At the front of a rubber-tracked base, a free-running wheel turns the track back. Radii are from its axis.

- The track's cord line must run at 150.4 mm, level with the drive wheel at the other end.
- Its steel core bars are 22 mm round and 52.5 mm apart on the cord line, with centres 3 mm inside it.
- Between the bars are pockets whose rubber floor lies at 155.4 mm.
- The guide horns on either side leave a 32 mm gap.
- The hub has a 109.95 mm spigot and a 160 mm flange with six M12 threads on a 135 mm circle.
- Track tension can load the wheel with 99 kN, through mud and grit.

The workshop makes 60 a year and has no gear-cutting machines.

At a cord radius of 150.4 mm the circumference is 945 mm, exactly eighteen 52.5 mm links. I give the wheel eighteen seats, so each bar sinks into place and the track runs at the right height.

The profile is laser-cut from 25 mm wear steel at 450 HB; cut this way, the teeth need no gear machine. The thickness leaves 3.5 mm to the horns on each side. Each seat has a 12 mm radius for the 11 mm radius bar. The flanks open at 25° and the tips are rounded, which helps a bar find its seat. Tips at 153 mm stay 2.4 mm off the rubber.

The bore is ground to 110 mm for the spigot, so the six bolts in 13.5 mm holes need not centre the wheel. Six 32 mm holes take out nearly 1 kg and still leave 25 mm of metal below the tooth seats.

The part in FreeCAD (millimetres):

```python
"""Idler wheel."""

import math
import FreeCAD as App
import Part
from FreeCAD import Vector

PITCH = 52.5
TEETH = 18
PATH_H = -14
PITCH_R = TEETH * PITCH / (2 * math.pi)
PATH_R = PITCH_R + PATH_H
WHEEL_T, TIP_R, SEAT_R, FLANK_ANGLE, TIP_ROUND = 25, 153, 12, 25, 5
IDLER_BORE, IDLER_PCD, IDLER_BOLTS = 110, 135, 6
LIGHT_D, LIGHT_PCD = 32, 190
CLEAR = {6: 6.6, 8: 9, 10: 11, 12: 13.5, 16: 17.5}

Z = Vector(0, 0, 1)


def toothed_rim():
    """Rim of sprocket and idler: a seat for each core bar of the track."""
    middle, lean = PATH_R + SEAT_R, math.radians(FLANK_ANGLE)
    x, y = middle - SEAT_R * math.sin(lean), SEAT_R * math.cos(lean)
    outer_x, outer_y = x + 2 * SEAT_R, y + 2 * SEAT_R * math.tan(lean)
    seat = Part.Arc(Vector(x, -y, 0), Vector(middle - SEAT_R, 0, 0), Vector(x, y, 0)).toShape()
    flanks = Part.makePolygon([Vector(x, y, 0), Vector(outer_x, outer_y, 0),
                               Vector(outer_x, -outer_y, 0), Vector(x, -y, 0)])
    gap = Part.Face(Part.Wire([seat] + flanks.Edges)).extrude(Vector(0, 0, WHEEL_T))
    gaps = [gap.rotated(Vector(0, 0, 0), Z, i * 360 / TEETH) for i in range(TEETH)]
    rim = Part.makeCylinder(TIP_R, WHEEL_T).cut(gaps)

    # upright edges where the flanks meet the tip circle
    tips = [e for e in rim.Edges
            if abs(e.CenterOfMass.z - WHEEL_T / 2) < 0.01
            and abs(math.hypot(e.CenterOfMass.x, e.CenterOfMass.y) - TIP_R) < 0.01]
    return rim.makeFillet(TIP_ROUND, tips)


def hole_circle(diameter, pcd, count, start=0):
    """Cylinders for a ring of through holes."""
    holes = []
    for i in range(count):
        a = math.radians(start + i * 360 / count)
        centre = Vector(pcd / 2 * math.cos(a), pcd / 2 * math.sin(a), -1)
        holes.append(Part.makeCylinder(diameter / 2, WHEEL_T + 2, centre))
    return holes


holes = [Part.makeCylinder(IDLER_BORE / 2, WHEEL_T + 2, Vector(0, 0, -1))]
holes += hole_circle(CLEAR[12], IDLER_PCD, IDLER_BOLTS)
holes += hole_circle(LIGHT_D, LIGHT_PCD, IDLER_BOLTS, 180 / IDLER_BOLTS)
wheel = toothed_rim().cut(holes)

result = wheel
Part.show(result)
```
